The head of a transfer robot is covered by an upper and a lower plastic shell of about 3 kg each, and this part ties both to the frame near their rear end. From the head's middle line, the frame's flat side face has two M6 threads 28 mm above and below; the shells' inner faces lie 315 mm above and below at that station, close toward the front by 5.3°, and are each held by two M6 screws, 28 and 116 mm inward from the side face. Half of each shell's weight rests here, with up to 20 m/s² sideways, cables run along the middle 190 mm up, and the yearly need is 40.

One strip can reach both shells: it crosses the frame's side, runs up and down beside the cables, and is bent square at each end to lie under the shells. I cut it from 4 mm S355 by laser and bend it twice.

The strip is 60 mm wide. Half a shell pushes sideways with 1.5 × 20 = 30 N, 272 mm from the frame's edge, which gives 8.2 Nm on 160 mm³, or 51 MPa. It gives way by about 3 mm, which a cover can stand.

The bend lines are slanted by 5.3°, not square to the strip. So a plain 90° bend lays each tab flat on its sloping shell. The tabs are 130 mm long, and each has two 8.7 mm holes for clinch nuts, because nobody can hold a nut inside the closed cover. It is powder-coated.

The model, in FreeCAD:

```python
"""Head stay. y is the height above the head's middle line, and x runs toward the front, with the frame's screws at x = 325. z = 0 is the strip's outer face; the frame's side face lies at z = 4, and the tabs point inward, toward +z."""

import math
import FreeCAD as App
import Part
from FreeCAD import Vector

CLEAR = {3: 3.4, 4: 4.5, 5: 5.5, 6: 6.6, 8: 9, 10: 11, 12: 13.5, 16: 17.5, 20: 22}
STAY_X = 325
SKIN = 4
HEAD_ROOF = ((205, 330), (640, 290))
PLATE_T = 4
CLINCH_NUT = (11, 4, 8.7, 0.9)
TAB_W = 60


def bend_radius(t):
    return 1.5 * t


def tab_under(origin, out, near, t, length, holes, width=TAB_W):
    """The tab of a plate t thick that lies against a wall, near a point of the plate."""
    r = bend_radius(t)
    middle = near + out * ((origin - near).dot(out) - r - t)
    along = Vector(-out.y, out.x, 0)
    start, end = middle - along * (width / 2), middle + along * (width / 2)

    def at(u, z):
        return start + out * u + Vector(0, 0, z)

    def on_bend(radius):
        return at(radius * math.sin(math.pi / 4), t + r - radius * math.cos(math.pi / 4))

    top = t + r + length
    profile = Part.Wire([
        Part.Arc(at(0, 0), on_bend(r + t), at(r + t, t + r)).toShape(),
        Part.makeLine(at(r + t, t + r), at(r + t, top)),
        Part.makeLine(at(r + t, top), at(r, top)),
        Part.makeLine(at(r, top), at(r, t + r)),
        Part.Arc(at(r, t + r), on_bend(r), at(0, t)).toShape(),
        Part.makeLine(at(0, t), at(0, 0)),
    ])
    tab = Part.Face(profile).extrude(along * width)
    for x, y in holes:
        base = middle + along * x + out * (r + t + 0.5) + Vector(0, 0, t + r + y)
        tab = tab.cut(Part.makeCylinder(CLINCH_NUT[2] / 2, t + 1, base, -out))
    return start, end, tab


def head_stay():
    """Crosses the head frame's side, and reaches the upper shell's roof and the lower shell's floor."""
    a, b = HEAD_ROOF
    corners, tabs = [], []
    for side in (1, -1):
        out = Vector(a[1] - b[1], side * (b[0] - a[0]), 0).normalize()
        inner = Vector(a[0], side * a[1], 0) - out * SKIN
        start, end, tab = tab_under(inner, out, Vector(STAY_X, side * 300, 0), PLATE_T, length=130, holes=((0, 22), (0, 110)))
        corners += [start, end]
        tabs.append(tab)
    plate = Part.Face(Part.makePolygon(corners + corners[:1])).extrude(Vector(0, 0, PLATE_T))
    screws = [Part.makeCylinder(CLEAR[6] / 2, PLATE_T + 2, Vector(STAY_X, y, -1)) for y in (-28, 28)]
    return plate.multiFuse(tabs).removeSplitter().cut(screws)


result = head_stay()
Part.show(result)
```
